- Purpose: a soft seat between a carbon-wrapped gas tank and the metal that holds it, in a re-entry capsule.
- Tank: 425 mm diameter where the liner sits, 46 kg full. Its diameter grows by about 2 mm when it is filled.
- Below: a cradle plate 25 mm thick, with a seat of 215.2 mm radius about the tank's axis, 391 mm wide across its mouth.
- Above: a steel band 25 mm wide, bent to the same radius, which presses the tank down with up to 3.1 kN and sideways with as much. Springs on its screws draw it down, and give as the tank grows.
- Acceleration: 9 g into the cradle, shared by two cradles.
- The tank must not turn or creep in its seat.
- Yearly need: 4.

The gap between tank and seat is 215.2 − 212.5 = 2.7 mm. A 3 mm liner is squeezed by 0.3 mm once the band is drawn down, so it grips the tank. It is too thin and stiff to take up the tank's growth, which is 1 mm all round: the tank rises in its seat, and the springs on the band's screws give way.

It is solid silicone, not foam, because the tank should hardly move under load. The cradle takes half of 46 × 9 × 9.81 N, plus 3.1 kN from the band: 5.1 kN down. With 3.1 kN sideways that makes 6.0 kN over 391 × 25 mm, or 0.6 MPa.

One strip is cut from sheet, 25 mm wide to match both cradle and band, and wrapped right round the tank. The same piece thus serves under the band and over the cradle. Its ends meet in an open joint, so it needs no stretching over the tank's end. It is glued to the tank.

CAD program (FreeCAD, mm):

```python
"""Tank liner."""

import FreeCAD as App
import Part
from FreeCAD import Vector

TANK_D = 425
LINER_T = 3
BAND_W = 25

base = Vector(0, 0, -BAND_W / 2)
outer = Part.makeCylinder(TANK_D / 2 + LINER_T, BAND_W, base)
inner = Part.makeCylinder(TANK_D / 2, BAND_W, base)

result = outer.cut(inner)
Part.show(result)
```
